A pinion drives a window sash through a steel rack and pushes the rack toward the window frame; we need a block that stops it leaving mesh and also fixes the drive to the frame. Take the frame's face, the front of the drive's mounting plate and the level of the motor's axis as datums. The rack's back runs 11.5 mm off the frame, and the rack covers 11.5 to 19.5 mm ahead of the plate. Two M5 screws come through the plate 6.95 mm off the frame, 23.57 mm above and below the axis, and reach 9.5 mm past it. A stall puts 142 N along the rack and 52 N toward the frame. The fitter drives 4 mm pan head screws into the frame with a straight screwdriver, past the rack. Indoor use, ten a year.

Flat bar of 11.1 x 31.75 mm nearly makes this part by itself. Laid on the frame, its thickness leaves 0.4 mm behind the rack: free running, yet too little for module 1 teeth to come out of mesh. I saw 55 mm of 6061-T6, then drill and tap it in a jig.

The M5 threads are 11 mm deep in holes drilled 13.5 mm, so the screws clamp before they bottom. The 9.5 mm of engagement is nearly two diameters, which suits aluminium. The thinnest walls beside these threads are 1.4 mm, at the bar's ends.

The two frame holes are 4.5 mm, 40 mm apart and 25 mm ahead of the plate. An 8 mm screw head there ends 1.5 mm short of the rack's edge, and the screwdriver passes in front of the rack. They lie only 9.5 mm from the rack's middle, which keeps the twisting moment small.

The model, in CadQuery:

```python
"""Rack guide. It lies on the window's frame with x = 0, and on the bracket's plate with y = 0."""

import math
import cadquery as cq

MOUNT_PITCH = 47.14
SHEET_T = 1.52
LEG_X = 29
BOLT_D = 5
GUIDE_T, GUIDE_W, GUIDE_L = 11.112, 31.75, 55  # flat bar
GUIDE_THREAD_L, GUIDE_DRILL_L = 11, 13.5
GUIDE_BOLT_X = MOUNT_PITCH / 2 - LEG_X - SHEET_T  # from the face that lies on the frame
WALL_HOLE_D, WALL_HOLE_Y, WALL_HOLE_PITCH = 4.5, 25, 40  # for pan head screws of 4; a straight driver passes pinion and rack


def row(count, pitch):
    """Places of a row of pins about its middle."""
    return [(k - (count - 1) / 2) * pitch for k in range(count)]


core_r = (BOLT_D - 0.8) / 2
guide = cq.Workplane("XY", origin=(-GUIDE_T, 0, 0)).box(GUIDE_T, GUIDE_W, GUIDE_L, centered=(False, False, True))

bolt_hole = (
    cq.Workplane("XY")
    .polyline([
        (0, 0),
        (BOLT_D / 2, 0),
        (BOLT_D / 2, GUIDE_THREAD_L),
        (core_r, GUIDE_THREAD_L),
        (core_r, GUIDE_DRILL_L),
        (0, GUIDE_DRILL_L + core_r / math.tan(math.radians(59))),
    ])
    .close()
    .revolve(360, (0, 0, 0), (0, 1, 0))
)
for z in row(2, MOUNT_PITCH):
    guide = guide.cut(bolt_hole.translate((GUIDE_BOLT_X, 0, z)))

wall_holes = (
    cq.Workplane("YZ")
    .pushPoints([(WALL_HOLE_Y, z) for z in row(2, WALL_HOLE_PITCH)])
    .circle(WALL_HOLE_D / 2)
    .extrude(-GUIDE_T)
)
guide = guide.cut(wall_holes)

result = guide
```
